- Folding blade for a two-bladed quadcopter rotor that turns anticlockwise, seen from above.
- It pivots on a fixed upright post, 3.5 mm across and 7.3 mm from the rotor's axis, between 7 mm washers that leave 3 mm of height. The upper washer is a spring, pressed down to 0.5 mm with 9 N, and takes up small differences in height.
- A post on the rotor's axis reaches 2.5 mm toward the pivot and is 11.2 mm wide across that line. The blade must swing at least 90° each way past it.
- Room: 115 mm from the rotor's axis, and 8 mm below the middle of the pivot's height.
- Speed: 5,500 rpm in hover, 8,000 at most. At the top speed the blade lifts 1.7 N.
- Operators replace it often.
- 12,000 a year of this hand.

Lift bends the root: it acts some 64 mm beyond the eye, on a section modulus of about 2.7 mm³, so 1.7 × 64 / 2.7 = 40 MPa. Spin adds little. The blade weighs about 2 g with its centre 49 mm out, so it pulls 0.002 × 838² × 0.049 = 69 N, or 7 MPa in 10 mm².

Glass-filled nylon is stiff enough to hold the twist, and moulding makes a cheap spare. The tip reaches 105.5 mm from the rotor's axis. The chord is 17 mm at radius 39, where the blade stands at 18°, and narrows to 3.5 mm at the tip; at radius 100 the angle is 6°. Thickness falls from 2.4 mm at the root, where lift bends it most, to 1.0 mm. The edges are blunt, 0.7 mm.

The eye is 7.6 mm across, which leaves 1 mm to the central post, and its 3.7 mm bore turns freely. Its sides taper both ways from the middle for the mould.

CAD program (FreeCAD, mm):

```python
"""Blade CCW. Its origin is on the pivot's axis, at the middle of the eye's height; x points outward, and the rotor's axis stands at x = -7.3. The radii in BLADE_ROWS count from the rotor's axis."""

import math
import FreeCAD as App
import Part
from FreeCAD import Vector

PROP_D = 211
PIVOT_R = 7.3
EYE_D = 7.6
EYE_H = 3
EYE_BORE = 3.7
EDGE_T = 0.7  # blunt blade edges
BLADE_ROWS = [(9.6, 2.6, 0, -2.6, -0.1, 2.4, 0), (15, 3.2, 0.1, -3.4, -0.8, 2.1, 0.1), (22, 3.5, 0.3, -6.6, -2.2, 1.9, 0.3),
              (30, 3.6, 0.4, -10.3, -3.8, 1.8, 0.6), (39, 3.7, 0.5, -12.3, -4.8, 1.7, 0.8), (49, 3.8, 0.6, -12, -4.3, 1.6, 0.8),
              (60, 3.8, 0.6, -10.8, -3.4, 1.5, 0.7), (71, 3.7, 0.6, -9.4, -2.5, 1.4, 0.6), (82, 3.4, 0.6, -7.7, -1.6, 1.3, 0.5),
              (92, 2.9, 0.6, -5.9, -0.8, 1.2, 0.3), (100, 2.3, 0.5, -4.1, -0.2, 1.1, 0.2), (PROP_D / 2, 1.4, 0.4, -2.1, 0.1, 1.0, 0.1)]
DRAFT = 1


def peg(d, z0, z1, draft=DRAFT):
    """A round boss or core pin: d across at z0, tapering toward z1."""
    tip = d / 2 - abs(z1 - z0) * math.tan(math.radians(draft))
    return Part.makeCone(d / 2, tip, abs(z1 - z0), Vector(0, 0, z0), Vector(0, 0, z1 - z0))


def span(width):
    return -width / 2, width / 2


def blade_line(row, hand, side):
    """Points across the blade, leading edge first: side 1 is the back, -1 the face, 0 the camber line."""
    r, y0, z0, y1, z1, thick, camber = row
    shape = ((0, 0), (0.08, 0.62), (0.3, 1), (0.55, 0.86), (0.8, 0.5), (1, 0))
    return [Vector(r - PIVOT_R, hand * (y0 + (y1 - y0) * s), z0 + (z1 - z0) * s + 4 * camber * s * (1 - s) + side * (EDGE_T + (thick - EDGE_T) * full) / 2) for s, full in shape]


def blade_spline(points):
    curve = Part.BSplineCurve()
    curve.interpolate(Points=points, Parameters=[0.0, 0.17, 0.4, 0.62, 0.83, 1.0])
    return curve.toShape()


hand = 1

sections = []
for row in BLADE_ROWS:
    back, face = blade_line(row, hand, 1), blade_line(row, hand, -1)
    sections.append(Part.Wire([blade_spline(back), Part.makeLine(back[-1], face[-1]), blade_spline(face), Part.makeLine(face[0], back[0])]))
blade = Part.makeLoft(sections, True, False, False, 8)
part = blade.fuse([peg(EYE_D, 0, z) for z in span(EYE_H)])
part = part.cut(Part.makeCylinder(EYE_BORE / 2, 2 * EYE_H, Vector(0, 0, -EYE_H)))

result = part.removeSplitter()
Part.show(result)
```
